This piece joins a prosthetic hand's nylon palm to a bought wrist plug. Zero is the palm's rear face, plus is toward the fingers; angles run from the little-finger side over the back.

- Plug: flat flange at −6 mm, three M3 threads at radius 6.4 mm, at 0, 120 and 240°.
- A trim ring of 35.2 mm bore surrounds the space from −6 to 0.
- Palm collar: 26.06 mm bore from 0 to 10 mm. Its screws point at the axis at +5.3 mm: M2.5 at −12, 10, 171, 187 and 273°; M2 at 60 and 115°; M3 at 87 and 321°.
- An M4 screw parallel to the axis, at radius 10 mm and 296°, reaches 6 mm in from the +10 mm face and pulls 780 N when 45 kg hangs from the fingers.
- Four leads must pass with their plug on, 9.5 × 1.6 mm.
- Sweat may reach it. 400 a year.

Nine small radial threads and a 780 N pull in a ring 26 mm across call for metal, and sweat for stainless. 303 turns and taps well.

It is turned from both ends: a 35 mm foot from −6 to 0 that stands on the plug and centres the trim ring, and a 26 mm spigot up to +10. A 19 mm bore leaves a 3.5 mm wall for the radial threads, which are drilled in a jig. The bore stops at −2, so a 4 mm floor carries the heads of the three plug screws.

The M4 thread lies at radius 10 mm, mostly inside that wall but breaking through its inner face. A lug of 3 mm radius, left standing when the bore is milled, closes the metal round it. The thread is 7.5 mm deep, more than the screw's 6 mm.

A slot 13 × 3 mm through the floor lets the lead plug pass. It runs into the 6 mm centre hole.

The model, in OpenSCAD:

```openscad
// Wrist adapter.

$fn = 96;
eps = 0.01;

WRIST_SCREWS = [  // tap diameter, angles
    [2.5, [-12, 10]],    // chassis
    [2, [60, 115]],      // plate
    [2.5, [171, 187]],   // cap
    [2.5, [273]],        // segment
    [3, [87, 321]],      // hidden
];
WRIST_SCREW_X = 5.3;
ADAPTER_D = 26;
ADAPTER_BORE = 19;
ADAPTER_FOOT_D = 35;
ADAPTER_FOOT_BORE = 6;
ADAPTER_L = 10;
ADAPTER_FLOOR = -2;
PLUG_X = -6;
PLUG_SCREW_R = 6.4;
PLUG_SCREWS = [0, 120, 240];
TIE_R = 10;
TIE_ANGLE = 296;
TIE_D = 4;
TIE_TAP_L = 7.5;
TIE_LUG_R = 3;
ADAPTER_SLOT = [10, 3];  // lets the supply plug through
ADAPTER_SLOT_X = 1.6;
FAR = 150;

function polar(r, angle) = [r * cos(angle), r * sin(angle)];

TIE_AT = polar(TIE_R, TIE_ANGLE);
ADAPTER_PROFILE = [
    [ADAPTER_FOOT_BORE / 2, PLUG_X],
    [ADAPTER_FOOT_D / 2 - 0.5, PLUG_X],
    [ADAPTER_FOOT_D / 2, PLUG_X + 0.5],
    [ADAPTER_FOOT_D / 2, 0],
    [ADAPTER_D / 2, 0],
    [ADAPTER_D / 2, ADAPTER_L - 0.6],
    [ADAPTER_D / 2 - 0.6, ADAPTER_L],
    [ADAPTER_FOOT_BORE / 2, ADAPTER_L],
];

// The bore, with the lug for the tie screw.
module adapter_pocket() {
    fillet_r = TIE_LUG_R + 0.2;
    offset(r = fillet_r) offset(delta = -fillet_r)
        difference() {
            circle(d = ADAPTER_BORE);
            translate(TIE_AT) circle(TIE_LUG_R);
        }
}

// A hole down from the top face, at the tie screw.
module tie_hole(d, depth) {
    translate([TIE_AT[0], TIE_AT[1], ADAPTER_L - depth])
        cylinder(d = d, h = depth + eps);
}

module wrist_adapter() {
    difference() {
        rotate_extrude() polygon(ADAPTER_PROFILE);

        translate([0, 0, ADAPTER_FLOOR])
            linear_extrude(FAR) adapter_pocket();

        tie_hole(TIE_D, TIE_TAP_L);
        tie_hole(3.3, TIE_TAP_L + 1.5);

        for (screw = WRIST_SCREWS, angle = screw[1])
            translate([0, 0, WRIST_SCREW_X])
                rotate([0, 90, angle])
                    cylinder(d = screw[0], h = ADAPTER_D);

        for (angle = PLUG_SCREWS)
            translate(polar(PLUG_SCREW_R, angle))
                cylinder(d = 3.4, h = FAR, center = true);

        translate([ADAPTER_SLOT_X, 0, PLUG_X - eps])
            linear_extrude(-PLUG_X + eps)
                hull()
                    for (side = [-1, 1])
                        translate([0, side * ADAPTER_SLOT[0] / 2])
                            circle(d = ADAPTER_SLOT[1]);
    }
}

wrist_adapter();
```
